One drive of a robot's wrist has to pass through the middle of another joint, with a third drive running inside it. This shaft is the one in between. Distances are along the axis from the back of a bearing plate.

- -37 to -1 mm: toothed pulley, 20 mm bore
- 3 to 15 mm: 6004 bearing, 20 mm bore
- 16 to 20 mm: oil seal on a 24 mm track
- 21 to 126 mm: a sleeve with a 28 mm bore, turning at another speed
- 131 to 148 mm: 6305 bearing, 25 mm bore
- 159.5 to 177.5 mm: shim and mitre gear, 20 mm bore

Pulley and gear have keyways 6 mm wide that reach 11.8 mm from the axis. The inner shaft is 12 mm thick. It needs a 12 x 16 x 10 needle bearing close in front of the mitre gear, ending at 191.5 mm, and a 12 x 16 x 3 seal at the rear end.

Torque is 14 Nm at peak, speed 3,700 rpm. Yearly need: 300.

The bore is 13 mm, which leaves 0.5 mm round the inner shaft. It opens to 16 mm at the rear for the seal, and to a tight 15.98 mm at the nose for the needle bearing.

The key seats are the thin places. A common 6 x 6 key, sunk 3.5 mm into a 20 mm shaft, would leave no metal above this bore. Low keys, 4 mm high and sunk 2.5 mm, suit the keyways and leave 1 mm of metal. Away from the seats, 14 Nm makes only about 11 MPa of shear.

Outside, the shaft is 24 mm thick through the sleeve, with 2 mm of air all round. A 31 mm collar parts the 6305 from the mitre gear's shim, and circlips hold gear and pulley.

I turn it from 42CrMo4 and drill it from both ends, as it is 231.5 mm long. It is induction hardened under the oil seal and ground on its seats.

The model, in FreeCAD:

```python
"""J5 hollow shaft."""

import math
import FreeCAD as App
import Part
from FreeCAD import Vector

TIGHT = 0.01
# A parallel key, DIN 6885 A, and the depth of its seat: width, height, length, sunk
SHORT_KEY, LONG_KEY = (6, 4, 16, 2.5), (6, 4, 25, 2.5)  # DIN 6885-3
WRIST_SHAFT = 20
JOURNAL = WRIST_SHAFT + TIGHT
CLIP_GROOVE = 19
CLIP_SLOT = 1.3
B6004 = (20, 42, 12)
B6305 = (25, 62, 17)
SEAL_LEAD = 1.25, 2.5  # DIN 3760 lead-in cone: its rise and its length
HOLLOW_SEAL = (24, 32, 4)
STEM_SEAL = (12, 16, 3)
STEM_BORE = 13
FOREARM_LENGTH = 1600
R4_FACE = 36
SPIGOT_DEPTH = 5
PLATE_X = 1216
J4_SEAT = 100
PLATE_BEARING = 3
INPUT_BELT_FACE = 36
PULLEY_END = -1
PULLEY_Z = PULLEY_END - INPUT_BELT_FACE
PULLEY_CLIPS = (CLIP_GROOVE, PULLEY_Z - CLIP_SLOT, PULLEY_Z), (CLIP_GROOVE, PULLEY_END, PULLEY_END + CLIP_SLOT)
WRIST_Z = FOREARM_LENGTH - PLATE_X
NECK_X = J4_SEAT + R4_FACE - WRIST_Z
J5_CROSS = -187.5
BEVEL_FRONT = 19
BEVEL_BACK = 37
J5_APEX = WRIST_Z + J5_CROSS
NECK_BEARING = NECK_X - SPIGOT_DEPTH
HK1210, HOLLOW_TIP = (12, 16, 10), J5_APEX - 5
NEEDLE_Z = HOLLOW_TIP - HK1210[2]
NEEDLE_SEAT = HK1210[1] - 2 * TIGHT

# A turned shape along z: steps (diameter, up to z) outside and inside, grooves (diameter, from z, to z),
# and the edges (diameter, z) that lead a seal on.
START = PULLEY_Z - 3
OUTSIDE = (
    (JOURNAL, PLATE_BEARING + B6004[2]),
    (HOLLOW_SEAL[0], WRIST_Z + NECK_BEARING - 1),
    (B6305[0] + TIGHT, WRIST_Z + NECK_BEARING + B6305[2]),
    (31, J5_APEX - BEVEL_BACK),
    (JOURNAL, HOLLOW_TIP),
)
INSIDE = (STEM_SEAL[1], PULLEY_Z), (STEM_BORE, NEEDLE_Z), (NEEDLE_SEAT, HOLLOW_TIP)
GROOVES = (*PULLEY_CLIPS, (CLIP_GROOVE, J5_APEX - BEVEL_FRONT, J5_APEX - BEVEL_FRONT + CLIP_SLOT))
EDGE = 0.3
LEADS = ((HOLLOW_SEAL[0], PLATE_BEARING + B6004[2]),)


def spun(points):
    """The outline (radius, z), revolved."""
    corners = [Vector(r, 0, z) for r, z in points]
    face = Part.Face(Part.makePolygon(corners + corners[:1]))
    return face.revolve(Vector(0, 0, 0), Vector(0, 0, 1), 360)


def contour(steps, side):
    """Points (diameter, z) along the outside (1) or the inside (-1) of a turned shape, with its edges broken."""
    points, z0 = [], START
    for k, (d, z1) in enumerate(steps):
        for z, way, other in ((z0, 1, k - 1), (z1, -1, k + 1)):
            rise = side * (d - steps[other][0]) / 2 if 0 <= other < len(steps) else math.inf
            drop, run = SEAL_LEAD if (d, z) in LEADS else (EDGE, EDGE)
            if rise > drop:
                points += [(d - side * 2 * drop, z), (d, z + way * run)][::way]
            else:
                points.append((d, z))
        z0 = z1
    return points


def turned():
    solid = spun([(d / 2, z) for d, z in contour(OUTSIDE, 1) + contour(INSIDE, -1)[::-1]])
    outer = max(d for d, _ in OUTSIDE)
    for d, z0, z1 in GROOVES:
        solid = solid.cut(spun([(d / 2, z0), (outer, z0), (outer, z1), (d / 2, z1)]))
    return solid


def key_seat(d, z, key):
    width, height, length, sunk = key
    x, r = d / 2 - sunk, width / 2
    low, high = z - length / 2, z + length / 2
    a, b = Vector(x, -r, low + r), Vector(x, r, low + r)
    c, e = Vector(x, r, high - r), Vector(x, -r, high - r)
    slot = Part.Wire([
        Part.Arc(a, Vector(x, 0, low), b).toShape(),
        Part.LineSegment(b, c).toShape(),
        Part.Arc(c, Vector(x, 0, high), e).toShape(),
        Part.LineSegment(e, a).toShape(),
    ])
    return Part.Face(slot).extrude(Vector(height, 0, 0))


PULLEY_KEY = (WRIST_SHAFT, PULLEY_Z + INPUT_BELT_FACE / 2, LONG_KEY)
BEVEL_KEY = (WRIST_SHAFT, 28, SHORT_KEY)
HOLLOW_SHAFT_KEYS = PULLEY_KEY, (WRIST_SHAFT, J5_APEX - BEVEL_KEY[1], SHORT_KEY)

part = turned()
for key in HOLLOW_SHAFT_KEYS:
    part = part.cut(key_seat(*key))

result = part
Part.show(result)
```
